This piece joins an aircraft's propeller motor to the open end of an aluminium tube, 40 mm outside and 36 mm inside. The tube has a 4.2 mm cross hole 8 mm from its end, for one M4 bolt with saddles outside. The motor is 48 mm across and has four M3 threads, 5 mm deep, on a 25 mm circle; its three 4 mm leads come out within 8 mm of the axis and go down the tube. It twists with 1.5 N m at peak and pushes with 40 N along the axis. Motor and mount are joined first and then plugged in as one. It stands in the open air, and 120 a year are built.

All the surfaces that matter share one axis, so the mount is turned from 6061-T6 bar and then drilled.

A spigot of 35.75 mm enters the tube by 15 mm, and a 44 mm collar stops on the tube's end and takes the thrust. The motor sits on a 4 mm face; M3 x 8 screws from inside leave 4 mm for its threads. Their heads need 30.5 mm across, so the bore is 31.1 mm. A 16 mm hole in the middle just passes the three leads. On sharp edges they would chafe in flight until they short, so both edges are rounded to 1 mm. That leaves 0.75 mm to the screws' heads.

The cross bolt squeezes the tube on to the spigot and removes the 0.25 mm of play. The spigot's wall is only 2.3 mm, so a 30 mm spacer sleeve on the bolt props it from within before it can cave in. The bolt also takes the twist: 1.5 / 0.036 = 42 N a side.

The model, in FreeCAD:

```python
"""Motor mount. z runs along the tube towards the motor; the tube's end lies at z = 50."""

import FreeCAD as App
import Part
from FreeCAD import Vector

PYLON = (40, 36)
PYLON_BOLT_HOLE = 4.2
HEAD, MOUNT, MOUNT_SPAN, MOUNT_SCREW_Z, MOUNT_FACE = 50, (44, 31.1), (35, 62), 42, 4
MOUNT_SPIGOT = PYLON[1] - 0.25
MOUNT_HOLE = 16
MOUNT_HOLE_ROUND = 1  # on both edges, for the leads' sake
MOTOR_PCD = 25
Y = Vector(0, 1, 0)
Z = Vector(0, 0, 1)


def pillar(d, start, way, length):
    return Part.makeCylinder(d / 2, length, Vector(*start), way)


def cross(pcd):
    return [(pcd / 2, 0), (0, pcd / 2), (-pcd / 2, 0), (0, -pcd / 2)]


def turned(*profile):
    """A solid of revolution about z from its (diameter, z) outline."""
    points = [Vector(d / 2, 0, z) for d, z in profile]
    face = Part.Face(Part.makePolygon(points + points[:1]))
    return face.revolve(Vector(0, 0, 0), Z, 360)


(outside, bore), (low, top), spigot = MOUNT, MOUNT_SPAN, MOUNT_SPIGOT
mount = turned((bore, low), (spigot - 1, low), (spigot, low + 0.5), (spigot, HEAD), (outside, HEAD), (outside, top), (MOUNT_HOLE, top), (MOUNT_HOLE, top - MOUNT_FACE), (bore, top - MOUNT_FACE))
hole_edges = [e for e in mount.Edges if isinstance(e.Curve, Part.Circle) and abs(e.Curve.Radius - MOUNT_HOLE / 2) < 0.01]
mount = mount.makeFillet(MOUNT_HOLE_ROUND, hole_edges)
mount = mount.cut(pillar(PYLON_BOLT_HOLE, (0, -outside, MOUNT_SCREW_Z), Y, 2 * outside))
for x, y in cross(MOTOR_PCD):  # the motor's face: four M3 on 25
    mount = mount.cut(pillar(3.4, (x, y, top), -Z, MOUNT_FACE))

result = mount
Part.show(result)
```
